Seventeen thin wires, each 0.8 mm over its insulation, come onto a moving robot hand through a round eye of 10 mm bore and 6 mm length, lying in two flat layers of nine and eight. Something in that eye must grip them, so that the swinging loop behind never pulls on the solder joints, and it has to go on after the wires are through the eye. It works indoors, sees a few drops of water, and one is needed a year.

Wires that already run through the eye cannot be threaded again, so the grommet is a disc with a slot open to one side. It is pushed sideways over the wires and then along them into the eye, where it is glued to the eye's wall.

Rubber grips without cutting the insulation. But the slot must be well narrower than the wires. The eight wires settle into the hollows between the nine, so the two layers stand only 0.8 + 0.866 x 0.8 = 1.49 mm high, while the disc's 0.1 mm of play in the eye lets the slot open by as much: a slot of 1.45 mm would open to 1.55 mm, and the wires would lie 0.06 mm loose. So the slot is 1 mm wide; 8.9 mm of rubber and 1.49 mm of wires have to share the 10 mm eye, which squeezes the rubber by 0.39 mm, or about 4%. The slot starts 3.8 mm behind the centre and runs out through the rim, which gives the 7.2 mm wide row its room.

The disc is 9.9 mm across for the 10 mm eye and 6 mm thick to fill its length. Its outline is the same all the way through, so a laser cuts it from 6 mm sheet with no mould. The slot's inner corners are rounded by 0.4 mm, so that the rubber does not start to tear there.

The model, in CadQuery:

```python
"""Hand grommet."""

import cadquery as cq

CLIP_W = 6
EYE_BORE = 10
EYE_SLOT = (7.6, 1)  # so narrow that the eye squeezes the rubber onto the wires, which stand 1.49 high

hole = EYE_BORE
slot = EYE_SLOT

slit = (
    cq.Workplane("XY")
    .center((hole - slot[0] / 2) / 2, 0)
    .rect(hole + slot[0] / 2, slot[1])
    .extrude(CLIP_W)
    .edges("|Z")
    .fillet(0.4)
)

grommet = cq.Workplane("XY").circle((hole - 0.1) / 2).extrude(CLIP_W).cut(slit)

result = grommet
```
